A small pinion passes the torque of one gearbox wheel on to the next. Both are steel, in a greased steering servo.

Heights are from the face of the bush under it.

- It turns on a fixed hardened pin of 2.5 mm, at up to 2,600 rpm. The pin is put in from above.
- It must take a wheel 1.2 mm thick, between +0.15 and +1.35, and turn with it: 0.11 N m at stall.
- It drives a wheel of 47 teeth, module 0.3, 20 degrees, shift -0.5, 9 mm away, between +1.6 and +2.8.
- The next gear on the same pin starts at +3.05. Some end play is needed.
- The shop cannot grind a hole this small.
- 50,000 are needed each year.

The centre distance of 9 mm and the 47-tooth mate leave 13 teeth at module 0.3. So few teeth would be undercut, so they get a shift of +0.5, which also thickens their roots. They are 4.8 mm across the tips.

The same teeth run the full 2.9 mm. Over the lower 1.3 mm they are shortened to 4.3 mm, and this end enters a matching socket in the wheel. The step gives the wheel a shoulder at +1.35, and the teeth carry the torque without a key. The hob passes straight through, since the wheel is fitted afterwards.

Under the tooth roots, 3.45 mm across, the bore leaves a wall of 0.46 mm. It is reamed to 2.53 mm before hardening, because it cannot be ground later; the 0.03 mm over the pin is running play. A countersink on top guides the pin.

16MnCr5, case-hardened, gives hard flanks on a tough core.

The model, in FreeCAD:

```python
"""Pinion 1, drawn with its lower face at Z = 0, which is +0.05 from the face of the bush.

The levels in GEAR_1 are from the servo's bottom face; there the face of the bush is at 28.3.
"""

import math
import FreeCAD as App
import Part
from FreeCAD import Vector

LEAD_IN = 0.3


class Teeth:
    def __init__(self, module, count, shift, pressure=20, backlash=0.02):
        self.module = module
        self.count = count
        self.shift = shift
        self.pressure = pressure
        self.backlash = backlash
        self.pitch_r = module * count / 2
        self.tip_r = self.pitch_r + module * (1 + shift)
        self.root_r = self.pitch_r - module * (1.25 - shift)


PINION_1 = Teeth(0.3, 13, 0.5)

CENTRE_PIN = (2.5, 15.8)
GEAR_1 = {
    "pinion": PINION_1,
    "pinion_z": (28.35, 31.25),
    "shoulder_z": 29.65,
    "spigot_d": 4.3,
    "bore": CENTRE_PIN[0] + 0.03,
}
TOOTH_EDGE = 0.25
BORE_EDGE = 0.2


def polar(r, degrees):
    return Vector(r * math.cos(math.radians(degrees)), r * math.sin(math.radians(degrees)), 0)


def flank_angle(teeth, r):
    """Half of a tooth's angle at radius r; below the base circle the flank is radial."""
    a = math.radians(teeth.pressure)
    at_r = math.acos(min(1, teeth.pitch_r * math.cos(a) / r))
    thick = teeth.module * (math.pi / 2 + 2 * teeth.shift * math.tan(a)) - teeth.backlash
    return math.degrees(thick / (2 * teeth.pitch_r) + math.tan(a) - a - math.tan(at_r) + at_r)


def spline(points):
    curve = Part.BSplineCurve()
    curve.interpolate(points)
    return curve.toShape()


def toothed(teeth):
    """Face of involute teeth between the root and tip radii, with one tooth on +X."""
    inner, outer = teeth.root_r, teeth.tip_r
    start = teeth.pitch_r * math.cos(math.radians(teeth.pressure))
    radii = [start + (outer - start) * f for f in (0, 0.1, 0.35, 0.65, 1)]
    foot = flank_angle(teeth, start)
    pitch = 360 / teeth.count
    edges = []
    for i in range(teeth.count):
        turn = i * pitch
        right = [polar(r, turn - flank_angle(teeth, r)) for r in radii]
        left = [polar(r, turn + flank_angle(teeth, r)) for r in radii]
        edges += [
            Part.LineSegment(polar(inner, turn - foot), right[0]).toShape(),
            spline(right),
            Part.Arc(right[-1], polar(outer, turn), left[-1]).toShape(),
            spline(left[::-1]),
            Part.LineSegment(left[0], polar(inner, turn + foot)).toShape(),
            Part.Arc(
                polar(inner, turn + foot),
                polar(inner, turn + pitch / 2),
                polar(inner, turn + pitch - foot),
            ).toShape(),
        ]
    return Part.Face(Part.Wire(edges))


gear = GEAR_1
pinion = gear["pinion"]

length = gear["pinion_z"][1] - gear["pinion_z"][0]
shoulder = gear["shoulder_z"] - gear["pinion_z"][0]
spigot_r = gear["spigot_d"] / 2
bore_r = gear["bore"] / 2
blank_r = pinion.tip_r + 0.1
edge = TOOTH_EDGE + 0.1

# Half section of the turned blank: spigot below, full teeth above, bore countersunk from the top
section = Part.makePolygon([
    Vector(bore_r, 0, 0),
    Vector(spigot_r - LEAD_IN, 0, 0),
    Vector(spigot_r, 0, LEAD_IN),
    Vector(spigot_r, 0, shoulder),
    Vector(blank_r, 0, shoulder),
    Vector(blank_r, 0, length - edge),
    Vector(blank_r - edge, 0, length),
    Vector(bore_r + BORE_EDGE, 0, length),
    Vector(bore_r, 0, length - BORE_EDGE),
    Vector(bore_r, 0, 0),
])
blank = Part.Face(section).revolve(Vector(0, 0, 0), Vector(0, 0, 1), 360)
# The seam of the blank lies in a gap, so that it splits no tooth
blank.rotate(Vector(0, 0, 0), Vector(0, 0, 1), 180 / pinion.count)

result = blank.common(toothed(pinion).extrude(Vector(0, 0, length)))
Part.show(result)
```
